Inside a laser head, light spreads from a fibre's end and must leave as a straight 10 mm beam. This part holds fibre and lens on one axis.

Datum: the rear face of the optics block, on the beam axis.

- The block has a 30 mm bore, 30.5 mm deep to a step, with a set screw from the side.
- The fibre ends in a 12 mm ferrule, 20 mm long, entering from behind.
- The lens is 25 mm across and 5 mm thick, with a focal length of 60 mm. It is bonded in.
- Focus is set once, at assembly, by sliding the ferrule.
- Stray light of a 200 W laser must be absorbed, not reflected.
- 300 a year.

Fibre and lens must share an axis, so both seats are turned in one piece of 6061, anodised black against stray light; how much the black absorbs at 1,064 nm is to be tested.

The barrel is 80 mm long. Its front 30 mm slides into the block, and a collar 34 mm across stops on the block's rear face. The front end stays 0.5 mm short of the step, so the collar alone sets the position.

The lens sits in a 25.1 mm recess, 7 mm deep, which keeps its face inside the rim. Behind it a 16 mm bore gives the 10 mm beam room.

The ferrule's bore is 12 mm. Pushed fully home, the ferrule ends 53 mm behind the lens, a little inside the focal length. The fitter therefore draws it back a few millimetres until the beam is straight, with most of its length still guided. An M5 set screw through the 9 mm wall then holds it.

The model, in FreeCAD:

```python
"""Collimator barrel. The origin is the middle of its rear end, 50 mm behind the rear face of the block; Z runs along the beam, toward the lens."""

import FreeCAD as App
import Part
from FreeCAD import Vector

PLAY = 0.04
SET_SCREW = (5, 6)
BLOCK_Z = (70, 140)
BLOCK_POST = (82, 100)
BARREL = dict(d=30, collar=34, collar_h=4, length=80, bore=16, lens=25, lens_seat=7, ferrule=12, ferrule_l=20)


def set_screw(place, wall):
    """A set screw whose tip bears at place, through a wall."""
    return Part.makeCylinder(SET_SCREW[0] / 2, wall + 1.1, place - Vector(1, 0, 0), Vector(1, 0, 0))


BARREL_SET = set_screw(Vector(BARREL["ferrule"] / 2, 0, BARREL["ferrule_l"] / 2), (BARREL["d"] - BARREL["ferrule"]) / 2)


def revolved(*sides):
    """A ring or a shaft from corners (r, z), up the outside and down the bore."""
    points = [Vector(r, 0, z) for side in sides for r, z in side]
    half = Part.Face(Part.makePolygon(points + points[:1]))
    return half.revolve(Vector(0, 0, 0), Vector(0, 0, 1), 360)


def barrel_profile():
    c, length = 0.5, BARREL["length"]
    stop = length - BLOCK_POST[1] + BLOCK_Z[0]
    r, lens = (BARREL["d"] - PLAY) / 2, BARREL["lens"] / 2 + 0.05
    collar, collar_z = BARREL["collar"] / 2, stop - BARREL["collar_h"]
    bore, lens_z = BARREL["bore"] / 2, length - BARREL["lens_seat"]
    ferrule, ferrule_z = BARREL["ferrule"] / 2, BARREL["ferrule_l"] + 2
    return ([(r - c, 0), (r, c), (r, collar_z), (collar, collar_z), (collar, stop), (r, stop), (r, length - c), (r - c, length)],
            [(lens + c, length), (lens, length - c), (lens, lens_z), (bore, lens_z), (bore, ferrule_z),
             (ferrule, ferrule_z), (ferrule, c), (ferrule + c, 0)])


barrel = revolved(*barrel_profile())
barrel = barrel.cut(BARREL_SET)

result = barrel
Part.show(result)
```
